- Seals a motor's power connector to the aluminium pedestal it stands on. The motor is hosed down, must stand half an hour under 1 m of water (IP67), and its housing reaches about 100 C.
- Datum: the connector's axis.
- Connector: flat flange, 35 mm square, with M3 screws 13.5 mm from the axis in both directions. Its round body below the flange is 25 across.
- Pedestal: the flange rests on four corner pads, metal on metal. Each pad starts 11.5 mm from the axis in both directions. Between and inside the pads there is a gap of 1.2 mm under the flange.
- The wire well inside is 31 mm square, cut back at each corner to 9.4 mm from the axis. It must stay open.
- 20,000 a year.

Because the flange stops on metal, screw torque can't change the squeeze; only thickness does. Sheet of 1.5 mm in a 1.2 mm gap is squeezed by 20 %, enough to seal. Rubber keeps its volume, so the 2 mm band spreads to about 2.5 mm. Beside the pads up to 0.4 mm of that goes over the well's edge, where the connector's body is still more than 1.5 mm away.

The seal line has to pass inside the four screws, or water would follow their threads into the well. The ring therefore has a cross-like outline, 35 mm over its sides and stepping in to 11.4 mm from the axis at each corner. That leaves 0.1 mm to the pads, which locate it while the connector goes on. Its inner edge follows the well, so the band is 2 mm wide all round and, until it is squeezed, covers none of the opening.

Nitrile stands oil, water and about 100 C. A flat outline like this is cut from sheet on a steel-rule die, which is cheap to make and needs no mould. The corners are rounded so the rule can be bent round them.

The part in CadQuery (millimetres):

```python
"""Power gasket."""

import cadquery as cq

GASKET_T = 1.5
GASKET_LAND = 2
POWER_PITCH = 27
BOSS_LAND = 4.1
BOSS_ROUND = 3.5
WELL = 31


def outline(points, height):
    """A polygonal plate; a point's third number rounds that corner."""
    body = cq.Workplane("XY").polyline([p[:2] for p in points]).close().extrude(height)
    for x, y, radius in points:
        corner = cq.selectors.NearestToPointSelector((x, y, height / 2))
        body = body.edges(corner).fillet(radius)
    return body


def window(size, pitch, grow):
    """Corners of an opening that leaves a boss round each of its four screws; grown, they bound its gasket."""
    x, y = (side / 2 + grow for side in size)
    a, b = (side / 2 - BOSS_LAND + grow for side in pitch)
    quarter = [(x, b, 0.8 + grow / 2), (a, b, BOSS_ROUND - grow), (a, y, 0.8 + grow / 2)]
    return [(i * p[0], j * p[1], p[2]) for i, j in ((1, 1), (-1, 1), (-1, -1), (1, -1)) for p in quarter[::i * j]]


def power_window(grow=0):
    return window((WELL, WELL), (POWER_PITCH, POWER_PITCH), grow)


gasket = outline(power_window(GASKET_LAND), GASKET_T).cut(outline(power_window(), GASKET_T))

result = gasket
```
